A removable cover in a drone's right wing carries the elevon servo. This frame holds that cover in the thin belly skin. 60 a year. Sizes are in mm, out from the centre line and in height above the tail.

1. The cover is 72 x 93, with corners of 6 radius, and 1.2 thick at its edge. From 3.6 inside the edge it is 2.8 thick, except within 6.5 of each screw's axis. It is centred 409.3 out at height 429, turned 8.7 degrees, and lies flush with the skin.
2. Its four M3 countersunk screws stand 7 in from its edges, in round pads 8.4 across and 2.4 deep.
3. The skin is 0.5 thick and lies 15 to 19 from the chord plane. Its opening is 75.4 x 96.4.
4. Ribs 3 thick stand at 357 and 464.35 out. Between heights 369 and 489 they are notched to 2.4 under the skin's outer face.
5. At stall the servo pulls 219 N along the skin.
6. The skin's place can be 2 off against the ribs.
7. The cover comes off often for service.

The servo's pull has to reach the ribs, because a 0.5 skin alone would tear or wrinkle. The frame is therefore a plate 110 x 116 that laps both ribs in their notches. It is 2 short of the notch at each end, so it can follow the skin. About 5,500 mm² is glued to the skin, which puts 219 / 5,500 = 0.04 MPa on that bond. The laps on the two ribs are 3 wide and 116 long, 696 mm² in all, and carry 219 / 696 = 0.31 MPa. With the skin 2 off sideways one lap is only 1 wide, which leaves it 116 mm². Even the whole pull on that lap alone would be 219 / 116 = 1.9 MPa, still low for epoxy.

The plate is 1.6 thick and curved like the skin. A rim 1 wide stands up into the skin's opening with 0.3 of play and locates the frame, leaving 0.4 round the cover. Inside it a ledge 3 wide, sunk 1.35, lets the cover's 1.2 edge lie flush, and stays 0.6 clear of its thicker middle.

Threads in plastic wear out when a cover is often removed, so four bosses take M3 brass inserts. Their 9.2 wells clear the cover's pads.

The double curve with bosses behind it is printed in PA12 powder.

The model, in CadQuery:

```python
"""Right servo frame."""

import math
import cadquery as cq

BELLY = -1
LE_ROOT, LE_SWEEP = 611, 0.061  # leading edge: its height on the centre line, and its fall per mm of span
TE_ROOT, TE_SWEEP = 163, 0.166
NOSE_AHEAD, NOSE_WIDTH, NOSE_POWER = 240, 126, 1.85
CREST_BLEND = 20
HINGE_ROOT, HINGE_SWEEP = 247, 8.7
THICK_ROOT, THICK_TAPER = 27, 0.014  # half thickness
BODY_THICK, BODY_WIDTH, BODY_FULL = 49, 140, 0.55
NOSE_FULL, NOSE_FULL_WIDTH, NOSE_FULL_REACH = 0.25, 120, 0.48  # how much deeper the nose is round the packs, how wide and how far aft
CAMBER = 0.2
EDGE, LEAN = 1.3, 0.012  # half thickness of a trailing edge, and draft at a leading edge
SKIN = 0.5
BOND = 0.15
PLY = 3
WALL_DRAFT = 6
LINK_X = 443
SERVO_COVER, SERVO_COVER_AT = (72, 93), (-16, 118)
COVER_THICK, COVER_PAD, COVER_GAP, COVER_R, COVER_SCREW_IN = 1.2, 2.4, 0.4, 6, 7
FRAME_LEDGE = 3
FRAME_THICK = 1.6
PILOT_RIM = 1
INSERT_D = 4
INSERT_LONG = 5
SERVO_RIB_X = 357
SERVO_FRAME_Z = (371, 487)
MOTOR_X = 479
STEM = (26, 20)
SIN, COS = math.sin(math.radians(HINGE_SWEEP)), math.cos(math.radians(HINGE_SWEEP))


def bump(x, width, power=2):
    return math.exp(-abs(x / width) ** power)


def outboard(x):
    """Distance from the centre line, rounded over the crest."""
    return math.hypot(x, CREST_BLEND)


def leading(x):
    return LE_ROOT - LE_SWEEP * outboard(x) + NOSE_AHEAD * bump(x, NOSE_WIDTH, NOSE_POWER)


def trailing(x):
    return TE_ROOT + TE_SWEEP * outboard(x)


def hinge_z(x):
    return HINGE_ROOT + abs(x) * SIN / COS


def foil(q, front, rear, thick, full=1):
    """Half thickness and height on a NACA four-digit section. q runs from 0 at the nose to 1 at the tail; full under 1 moves the crest aft."""
    s = q * q * (full + (1 - full) * q * q)
    shape = 2.969 * math.copysign(math.sqrt(s), q) - 1.26 * s - 3.516 * s**2 + 2.843 * s**3 - 1.036 * s**4
    return thick * shape + EDGE * q * q, front - (front - rear) * q * (LEAN + (1 - LEAN) * q)


def wing(x, q, side):
    """The wing blends into the body, whose nose is fuller round the packs. Its camber dies out at the hinge line."""
    front, rear, body = leading(x), trailing(x), bump(x, BODY_WIDTH)
    fade = max(0, 1 - (q * q * (front - rear) / (front - hinge_z(outboard(x)))) ** 2) ** 2
    nose = NOSE_FULL * bump(x, NOSE_FULL_WIDTH) * bump(q, NOSE_FULL_REACH, 3)
    thick = (THICK_ROOT - THICK_TAPER * outboard(x) + BODY_THICK * body) * (1 + side * CAMBER * fade + nose)
    return foil(q, front, rear, thick, 1 - BODY_FULL * body)


def inside(x, q, side, inset):
    """A point of the section at x that lies inset under the surface."""
    side = side if q else 0
    (h, z), (hq, zq), (hx, zx) = wing(x, q, side), wing(x, q + 1e-5, side), wing(x + 0.01, q, side)
    run = math.hypot(hq - h, zq - z)
    nh, nz = (z - zq) / run, (hq - h) / run
    inset *= math.hypot(1, ((hx - h) * nh + (zx - z) * nz) / 0.01)
    return (h - inset * nh if q else 0), z - inset * nz


def along_chord(x, z, side, inset):
    low, high = 0, 1
    for _ in range(30):
        q = (low + high) / 2
        low, high = (q, high) if inside(x, q, side, inset)[1] > z else (low, q)
    return q


def depth(x, z, side, inset=0):
    """Distance of the skin from the chord plane."""
    return inside(x, along_chord(x, z, side, inset), side, inset)[0]


def contour(x, side, inset):
    """Points (y, z) of one side of a section, from the nose to the tail."""
    rear = wing(x, 1, side)[1]
    aft = rear + inset if inset < 1 else rear + 14 * inset
    end = along_chord(x, aft, side, inset)
    points = (inside(x, end * k / 16, side, inset) for k in range(17))
    return [(side * h, z) for h, z in points]


def half_section(x, points, side, past):
    """One side of a section, closed on the chord plane, or past it with draft."""
    (_, front), (y, rear), lean = points[0], points[-1], math.tan(math.radians(WALL_DRAFT))
    ends = [(x, y, rear), (x, -side * past, rear - (abs(y) + past) * lean), *([(x, -side * past, front + past * lean)] if past else []), (x, 0, front)]
    curve = cq.Edge.makeSpline([cq.Vector(x, y, z) for y, z in points], parameters=list(range(len(points))))
    lines = [cq.Edge.makeLine(cq.Vector(*a), cq.Vector(*b)) for a, b in zip(ends, ends[1:])]
    return cq.Wire.assembleEdges([curve, *lines])


def stations(x0, x1, pitch):
    """Even stations that run on past both ends, where a loft is less true."""
    return [pitch * k for k in range(math.floor(x0 / pitch) - 5, math.ceil(x1 / pitch) + 6)]


def block(x, y, z):
    """A box from its ranges along the three axes."""
    (x0, x1), (y0, y1), (z0, z1) = x, y, z
    return cq.Workplane("XY").box(x1 - x0, y1 - y0, z1 - z0, centered=False).translate((x0, y0, z0))


def hull(x0, x1, inset, side, past=0):
    """The solid under the skin from x0 to x1, on one side."""
    loft = cq.Solid.makeLoft([half_section(x, contour(x, side, inset), side, past) for x in stations(x0, x1, 14)])
    return cq.Workplane(obj=loft).intersect(block((x0, x1), (-200, 200), (0, 1000)))


def hinge_plan(x):
    """On the hinge line: along it, ahead of it, out of the belly."""
    return cq.Plane(origin=(x, 0, hinge_z(x)), xDir=(COS, 0, SIN), normal=(0, -1, 0))


def on_skin(point, side):
    """The plane that touches the skin over a point of the plan."""
    x, z = point.x, point.z
    normal = (depth(x - 0.5, z, side) - depth(x + 0.5, z, side), side, depth(x, z - 0.5, side) - depth(x, z + 0.5, side))
    return cq.Plane(origin=(x, side * depth(x, z, side), z), normal=normal)


def corners(size):
    return [(i * size[0] / 2, j * size[1] / 2) for i, j in ((-1, -1), (1, -1), (1, 1), (-1, 1))]


def round_bar(plane, d, start, end):
    return cq.Workplane(plane).workplane(offset=start).circle(d / 2).extrude(end - start)


def square_bar(plane, size, start, end, radius):
    return cq.Workplane(plane).workplane(offset=start).rect(*size).extrude(end - start).edges("|Y").fillet(radius)


def grown(size, by):
    return size[0] + 2 * by, size[1] + 2 * by


FAR = 120
LINK = hinge_plan(LINK_X)
SERVO_OPENING = cq.Plane(origin=LINK.toWorldCoords(SERVO_COVER_AT), xDir=LINK.xDir, normal=LINK.zDir)
SERVO_COVER_SCREWS = [on_skin(SERVO_OPENING.toWorldCoords(p), BELLY) for p in corners(grown(SERVO_COVER, -COVER_SCREW_IN))]
STEM_RIB = STEM[0] / 2 + BOND + PLY / 2
SERVO_FRAME_X = (SERVO_RIB_X - PLY / 2, MOTOR_X - STEM_RIB + PLY / 2)


def skin_layer(x, half, side, outer, inner, blank):
    """The part of a blank that lies between two depths under the skin."""
    layer = blank.intersect(hull(x - half, x + half, outer, side))
    return layer.cut(hull(x - half - 1, x + half + 1, inner, side, 1))


def outward(plane, size, side, radius):
    """A prism through one skin."""
    return square_bar(plane, size, *sorted((-side * 4, -side * FAR)), radius)


def cover_frame(opening, size, side, screws, blank):
    """Bonded under the skin round an opening, in which its rim locates it. The cover's pads rest on the bosses, and its edge lies just clear of the ledge."""
    x, under, by = opening.origin.x, SKIN + BOND, COVER_GAP + PILOT_RIM
    ring = blank.cut(square_bar(opening, grown(size, -FRAME_LEDGE), -FAR, FAR, 3))
    rim = outward(opening, grown(size, by), side, COVER_R + by).cut(square_bar(opening, size, -FAR, FAR, COVER_R))
    recess = outward(opening, grown(size, COVER_GAP), side, COVER_R + COVER_GAP).cut(hull(x - 70, x + 70, COVER_THICK + BOND, side, 1))
    frame = (
        skin_layer(x, 70, side, under, under + FRAME_THICK, ring)
        .union(skin_layer(x, 70, side, 0, under + FRAME_THICK * 0.75, rim))
        .cut(recess)
    )
    for screw in screws:
        frame = (
            frame.union(round_bar(screw, 11.4, -COVER_PAD - 1.5, -COVER_THICK - 0.6))
            .union(round_bar(screw, 8, -COVER_PAD - INSERT_LONG - 1, -COVER_PAD - 1))
            .cut(round_bar(screw, 9.2, -COVER_PAD, 2))
            .cut(round_bar(screw, INSERT_D, -12, 0))
        )
    return frame


def make_right_servo_frame():
    """Spans the servo rib and the nacelle rib, and is bonded in their notches."""
    return cover_frame(SERVO_OPENING, SERVO_COVER, BELLY, SERVO_COVER_SCREWS, block(SERVO_FRAME_X, (-FAR, -4), SERVO_FRAME_Z))


result = make_right_servo_frame()
```
